This fixed axle carries the two discs of a track's front idler, overhung from a plate on the hull.

Positions are measured from the track's middle plane, outward positive, in mm.

- Carrier plate: -90 to -78, with a 32.2 hole; permanent joint. Nothing may stand proud of its inner face, which slides on the hull.
- Bearings: 25 bore, 20.6 wide, at -51.6 to -31 and at 31 to 51.6. Inner rings stand still.
- A loose sleeve of 25.5 bore fills the space between them.
- An end washer and an M8 screw clamp the whole stack from outside.
- Belt load: 2.6 kN, shared equally by the discs.
- Wet and muddy surroundings.
- Quantity: 200 a year.

Everything slides on from the outer end, so the axle steps down once. It is 32 mm at the root and 25.01 mm from the shoulder at -51.6 outward, a light press fit for the still inner rings. The corner at the shoulder has a radius of 0.8 mm at most, so that a ring with the smallest permitted corner radius, 1 mm, seats on the shoulder. A 0.8 mm bevel would hold that ring 0.2 mm off.

Two loads of 1.3 kN, 10.3 and 92.9 mm beyond the shoulder, bend the thinner part with 134 N m. That is 87 MPa. At the plate's face the 32 mm root has 203 N m and 63 MPa. S355 bar carries both and welds without preheating at this size.

The end stops at 48.6, 3 mm short of the outer bearing's face, so the washer clamps its inner ring and not the axle. An M8 thread 16 mm deep takes the screw. The root ends 0.5 mm inside the plate's inner face and has a 4 mm chamfer, which takes a weld that can be dressed flush. The part is turned from bright bar.

The part in FreeCAD (millimetres):

```python
"""Idler axle."""

import FreeCAD as App
import Part
from FreeCAD import Vector

HULL_Y = 190  # outer face of each side
TRACK_Y = 280
DISC_GAP = 50
BEARING_AT = 6
BEARING_W = 20.6
IDLER_ROOT = 32
PITCH = {3: 0.5, 4: 0.7, 5: 0.8, 6: 1, 8: 1.25, 10: 1.5, 12: 1.5}  # coarse threads, but M12 is fine


def section(corners):
    """The half section of a round piece through corners (diameter, z) or (diameter, z, chamfer)."""
    spots, points = [Vector(c[0] / 2, 0, c[1]) for c in corners], []
    for k, (corner, spot) in enumerate(zip(corners, spots)):
        neighbours = (spots[k - 1], spots[(k + 1) % len(spots)])
        points += [spot + (n - spot).normalize() * corner[2] for n in neighbours] if len(corner) > 2 else [spot]
    return Part.Face(Part.makePolygon(points + points[:1]))


def holes(shape, d, places, depth):
    """Holes that go down from each place."""
    return shape.cut([Part.makeCylinder(d / 2, depth, Vector(*place), Vector(0, 0, -1)) for place in places])


def tapped(shape, d, places, depth):
    """Blind threads, with their core drilled two pitches deeper."""
    shape = holes(shape, d, places, depth)
    return holes(shape, round(d - PITCH[d], 1), places, depth + 2 * PITCH[d])


SHOULDER = DISC_GAP / 2 + BEARING_AT  # from the track's middle to a wheel bearing
AXLE_END = SHOULDER + BEARING_W - 3  # short of the ring's face, so that the washer clamps the ring

root, shoulder = HULL_Y + 0.5 - TRACK_Y, -SHOULDER - BEARING_W
profile = section([(0, root), (IDLER_ROOT, root, 4), (IDLER_ROOT, shoulder, 0.4), (25.01, shoulder), (25.01, AXLE_END, 0.6), (0, AXLE_END)])
part = profile.revolve(Vector(0, 0, 0), Vector(0, 0, 1), 360)
# the shoulder's corner is rounded, to clear a bearing ring whose own corner radius is only 1
part = part.makeFillet(0.8, [e for e in part.Edges if isinstance(e.Curve, Part.Circle) and abs(e.Curve.Radius - 25.01 / 2) < 0.001 and e.CenterOfMass.z < 0])
part = tapped(part, 8, [(0, 0, AXLE_END)], 16)

result = part
Part.show(result)
```
